We need 240,000 small packing pieces a year for a hand-built robot, six in each. One sits on each motor's plug and fills the 3.2 mm up to the plate above, so that the gear mesh can't lever the motor off its studs; this squeezes it with an estimated 4 N. The others are stacked in twos to fill 6.4 mm between a switch and its cap. From the middle of its underside, each piece takes two studs at 4 mm to either side, 4.88 mm across and 1.7 mm high, and offers two like them on top. It has 16 mm by 8 mm of room, and other pieces may stand against its ends. On a switch, the switch's plug also stands along one long side; the other long side is always free.

The gap to fill is one plate high, so this is a plate of 15.8 by 7.8 by 3.2 mm with two studs. That leaves 0.1 mm of play on each side of its place on the grid.

It is ABS from a plain two-plate mould. The socket is 2.0 mm deep, so a 1.7 mm stud never bottoms and the faces meet, which is what a packing piece has to do. A roof of 1.2 mm remains. Walls of 1.5 mm leave 4.8 mm for a 4.88 mm stud, and a 3.2 mm post between the two studs presses on their inner flanks.

The outside has 0.6° of draft. The gate is at the foot of one long side, since a vestige on an end would hold the next piece away. On a switch there is only 0.2 mm between the piece and the plug beside it, so the builder turns the gated side away from the plug. The load of 4 N is nothing to these walls.

The part in build123d (millimetres):

```python
"""Plate 1x2."""

import math
from build123d import *

PITCH = 8
PLATE = 3.2
PLAY = 0.1
UNIT = PITCH - 2 * PLAY
STUD_D, STUD_H, STUD_BORE, STUD_LEAD = 4.88, 1.7, 3.0, 0.2
GRIP, POCKET_H = 4.8, 2.0  # a stud is 0.08 tight between walls, tubes and posts; the kit's moulds must hold 0.02 there
WALL = (UNIT - GRIP) / 2
TUBE_D, TUBE_BORE, POST_D = PITCH * math.sqrt(2) - GRIP, 4.6, PITCH - GRIP
DRAFT = 0.6


def turned(points):
    """A body of revolution about z from (radius, z) corners."""
    with BuildPart() as body:
        with BuildSketch(Plane.XZ):
            Polygon(*points, align=None)
        revolve(axis=Axis.Z)
    return body.part


def stud(hollow=False):
    r, bore = STUD_D / 2, STUD_BORE / 2 * hollow
    return turned([(bore, 0), (r, 0), (r, STUD_H - STUD_LEAD), (r - STUD_LEAD, STUD_H), (bore, STUD_H)])


along = 2
across = 1
height = PLATE

length, width = along * PITCH - 2 * PLAY, across * PITCH - 2 * PLAY
with BuildPart() as body:
    with BuildSketch():
        Rectangle(length, width)
    extrude(amount=height, taper=DRAFT)
    with BuildSketch():
        Rectangle(length - 2 * WALL, width - 2 * WALL)
        with GridLocations(PITCH, 0, along - 1, 1):
            Circle((TUBE_D if across > 1 else POST_D) / 2, mode=Mode.SUBTRACT)
            if across > 1:
                Circle(TUBE_BORE / 2)
    extrude(amount=POCKET_H, mode=Mode.SUBTRACT)
    with Locations((0, 0, height)), GridLocations(PITCH, PITCH, along, across):
        add(stud())

result = body.part
```
